A cap for the outside of a mower's drive wheel keeps grass off the nut and gives the wheel its look.

From the wheel's axis and inner edge (z = 0, outward):
- The wheel's flat web is at z = 27. Its rim has a groove 191.6 mm across from there to z = 32.5, then a lip 190.3 across.
- The axle's end, 8 mm across, reaches z = 39; a nut 13 across flats ends at 38.3.
- The body's side allows nothing beyond z = 47.
- It goes on by hand, stays on over bumps, and is pushed off by a rod through 8 mm holes in the web, at 87 mm radius.
- Full sun, rain, knocks from edging stones.
- Make 40,000 a year.

Sun and colour point to ASA, moulded with a wall of about 2.2 mm in a two-plate mould.

The edge carries a bead 191.2 mm across. It must pass the lip with 0.45 mm of squeeze on the radius, then lies free in the groove. Below the bead the edge slopes in to 188.6 mm, so the cover centres itself before it snaps.

The face lies at z = 41, which puts its inside at about 38.6. The axle's end would strike it, so the middle rises as a round badge to z = 44.8; inside, that leaves 3.6 mm over the axle and stays within the body's side. Four broad spokes with a long dimple each, and four dishes between them, give the wheel its look. One small flat on the bead gives the gate a straight edge.

The part in build123d (millimetres):

```python
"""Wheel cover."""

import math
from build123d import *

WALL = 3
THIN_R = 1.2
NARROW_R = 0.8
DRAFT = math.tan(math.radians(1))
CAP_R = 95
WHEEL_W = 42
WEB_Z = 24
SPOKE_W = 43
BADGE_R = 32
GATE_FLAT = CAP_R + 0.1  # on the wheel cover's bead
UP, DOWN = Vector(0, 0, 1), Vector(0, 0, -1)


def oblong(size, radius, at=(0, 0)):
    return [(at[0] + i * size[0] / 2, at[1] + j * size[1] / 2, radius) for i, j in ((1, -1), (1, 1), (-1, 1), (-1, -1))]


def outline(corners, grow=0, z=0):
    """A wire through counter-clockwise corners (x, y, radius), grown outward."""
    spots, bends = [Vector(c[0], c[1], z) for c in corners], []
    for k, spot in enumerate(spots):
        a, b = (spot - spots[k - 1]).normalized(), (spots[(k + 1) % len(spots)] - spot).normalized()
        turn, out = math.atan2(a.cross(b).Z, a.dot(b)), (a + b).normalized().cross(UP)
        spot, side = spot + out * (grow / math.cos(turn / 2)), math.copysign(1, turn)
        radius = max(corners[k][2] + side * grow, 0.3) if corners[k][2] else 0
        reach = radius * math.tan(abs(turn) / 2)
        bends.append((spot - a * reach, spot - out * (side * radius * (1 / math.cos(turn / 2) - 1)), spot + b * reach, radius))
    edges = []
    for k, (start, middle, end, radius) in enumerate(bends):
        edges += [Edge.make_line(bends[k - 1][2], start)] + ([Edge.make_three_point_arc(start, middle, end)] if radius else [])
    return Wire(edges)


def prism(corners, root, tip, grow=0, draft=DRAFT):
    """An outline drawn from height root to height tip, narrowing by its draft."""
    return Solid.make_loft([outline(corners, grow, root), outline(corners, grow - draft * abs(tip - root), tip)], ruled=True)


def boss(at, root, tip, d, draft=DRAFT):
    """A round boss or cored hole, d across at its tip and wider at its root."""
    plane = Plane((at[0], at[1], root), x_dir=(1, 0, 0), z_dir=UP if tip > root else DOWN)
    length = abs(tip - root)
    return Solid.make_cone(d / 2 + draft * length, d / 2, length, plane) if draft else Solid.make_cylinder(d / 2, length, plane)


def section(points):
    """The half section (radius, z) of a round piece."""
    return Face(Wire.make_polygon([(r, 0, z) for r, z in points]))


def creases(solid, inside=True):
    """The sharp edges of a solid: its inside corners, or its outside ones. The outside corners of a room are the inside ones of the walls round it."""
    normals = {}
    for face in solid.faces():
        for edge in face.edges():
            normals.setdefault(edge, []).append(face.normal_at(edge @ 0.5))
    return ShapeList(edge for edge, (a, *b) in normals.items() if b and a.get_angle(b[0]) > 20 and (a.cross(b[0]).dot(edge % 0.5) < 0) == inside)


def new_creases(builder, inside=True):
    """Those that the last feature has made."""
    last = set(builder.edges(Select.LAST))
    return creases(builder.part, inside).filter_by(lambda edge: edge in last)


def rounded(solid, radius, way=UP):
    """A solid with the edge round its end face rounded."""
    return solid.fillet(radius, solid.faces().sort_by(Axis((0, 0, 0), way))[-1].edges())


def flat_off(at, z0, z1):
    """What a flat at x = at takes off a round piece."""
    return prism(oblong((10, 30), 0, (at + math.copysign(5, at), 0)), z0, z1, 0, 0)


def cover_slots(wall=0):
    """The dimples in the wheel cover's spokes."""
    face = WHEEL_W - 1 - wall
    slot = Solid.make_loft([outline(oblong((37, 9), 4.4, (63, 0)), wall, face + 1 + wall), outline(oblong((33, 5), 2.4, (63, 0)), wall * 0.8, face - 3)], ruled=True)
    return [slot.rotate(Axis.Z, turn) for turn in range(0, 360, 90)]


def cover_dishes():
    """The four dishes between its spokes."""
    face = WHEEL_W - 1
    with BuildPart() as dish:
        revolve(section([(BADGE_R - 8, face + 0.45), (84, face - 7), (99, face + 7), (BADGE_R - 8, face + 7)]), Axis.Z)
        fillet(dish.edges().filter_by(GeomType.CIRCLE).sort_by(Axis.Z)[0], THIN_R)
        add(Solid.make_loft([outline(oblong((100, 100), 7, (50 + width / 2, 50 + width / 2)), 0, z) for width, z in ((SPOKE_W + 5, face - 9), (SPOKE_W - 2.5, face + 4.2))], ruled=True), mode=Mode.INTERSECT)
        fillet(creases(dish.part, inside=False).filter_by_position(Axis.Z, 0, face + 3), THIN_R)
    return [dish.solid().rotate(Axis.Z, turn) for turn in range(0, 360, 90)]


def wheel_cover_room(wall):
    face, foot = WHEEL_W - 1 - wall, WEB_Z + WALL - 1
    dish = [(84 + 0.4 * wall, face - 7), (BADGE_R + 2 - 1.3 * wall, face - 0.8), (BADGE_R - wall, face - 0.7), (BADGE_R - 3 - 0.5 * wall, face + 3.5), (0, face + 3.8)]
    spoke = Solid.make_loft([outline(oblong((2 * CAP_R, width), 0), -wall, z) for width, z in ((SPOKE_W + 5, face - 9), (SPOKE_W, face - 0.2))], ruled=True)
    spoke = rounded(spoke, NARROW_R) & rounded(boss((0, 0), foot + 1, face - 0.2, 2 * CAP_R - 6), THIN_R)
    with BuildPart() as room:
        revolve(section([(0, foot), (CAP_R - wall + 0.1, foot), (CAP_R - wall - 0.1, face + 1.2), *dish]), Axis.Z)
        fillet(creases(room.part, inside=False).filter_by_position(Axis.Z, foot + 1, WHEEL_W + 5), NARROW_R)
        add([spoke.rotate(Axis.Z, turn) for turn in (0, 90)])
        add(cover_slots(wall), mode=Mode.SUBTRACT)
        fillet(new_creases(room, inside=False), NARROW_R)
    return room.part


face, foot = WHEEL_W - 1, WEB_Z + WALL
bead = [(CAP_R - 0.7, foot), (CAP_R + 0.6, foot + 4.5), (CAP_R + 0.6, foot + 5.5), (CAP_R, foot + 5.5)]
with BuildPart() as cover:
    revolve(section([(0, foot), *bead, (CAP_R - 0.2, face), (91, face), (90.7, face - 0.2), (BADGE_R - 0.4, face - 0.2), (BADGE_R - 3, face + 3.5), (0, face + 3.8)]), Axis.Z)
    fillet(creases(cover.part).sort_by(SortBy.LENGTH)[0], THIN_R)
    add([*cover_dishes(), *(rounded(slot, NARROW_R, DOWN) for slot in cover_slots())], mode=Mode.SUBTRACT)
    add([wheel_cover_room(2.2), flat_off(GATE_FLAT, WEB_Z, WHEEL_W)], mode=Mode.SUBTRACT)

result = cover.part
```
